The bed of a glass-engraving machine has two long side frames whose inner faces are 1456 mm apart, and this member ties them together. Each machine has eight, so 480 are needed a year, all alike. Three tie the legs near the floor. Five lie level with the bed's top and carry four table tracks, each 50 mm wide, at 32 and 705 mm to either side of the member's middle, as well as the rims of light chip hoppers. The loaded table can put 800 N on the middle of one member, which should sink no more than 0.2 mm. The whole bed is heated for stress relief and machined after it is joined, and then stands indoors among glass dust.

Stiffness decides the section, since 800 N is a small load. A 100 x 100 x 4 mm square tube has 2.26 million mm⁴. Taken as simply supported over 1456 mm, it sinks 800 × 1456³ / (48 × 210 000 × 2.26 × 10⁶) = 0.11 mm, about half the limit. The flat top gives the tracks and hopper rims a seat without added brackets.

The tube is S235, sawn square to 1456 mm and welded between the frames. That closes both ends. A 6 mm hole in the middle of the underside lets the air out during welding and stress relief, and drains any water afterwards. It is drilled before the tube is welded in. Nothing else is machined, so the same piece serves at the legs and under the table. It is powder coated with the bed.

CAD program (FreeCAD, mm):

```python
"""Cross member."""

import FreeCAD as App
import Part
from FreeCAD import Vector

FRAME_X = (728, 928)
TIE = 100
TIE_WALL = 4
VENT = 6


def rounded_bar(x, width, height, radius, length):
    bar = Part.makeBox(length, width, height, Vector(x, -width / 2, -height / 2))
    return bar.makeFillet(radius, [e for e in bar.Edges if e.BoundBox.XLength > length / 2])


def tube(x, width, height, wall, length):
    """A length of rectangular hollow section, from x along the X axis."""
    outside = rounded_bar(x, width, height, 2 * wall, length)
    inside = rounded_bar(x, width - 2 * wall, height - 2 * wall, wall, length)
    return outside.cut(inside)


part = tube(-FRAME_X[0], TIE, TIE, TIE_WALL, 2 * FRAME_X[0])
vent = Part.makeCylinder(VENT / 2, TIE_WALL + 2, Vector(0, 0, -TIE / 2 - 1))

result = part.cut(vent)
Part.show(result)
```
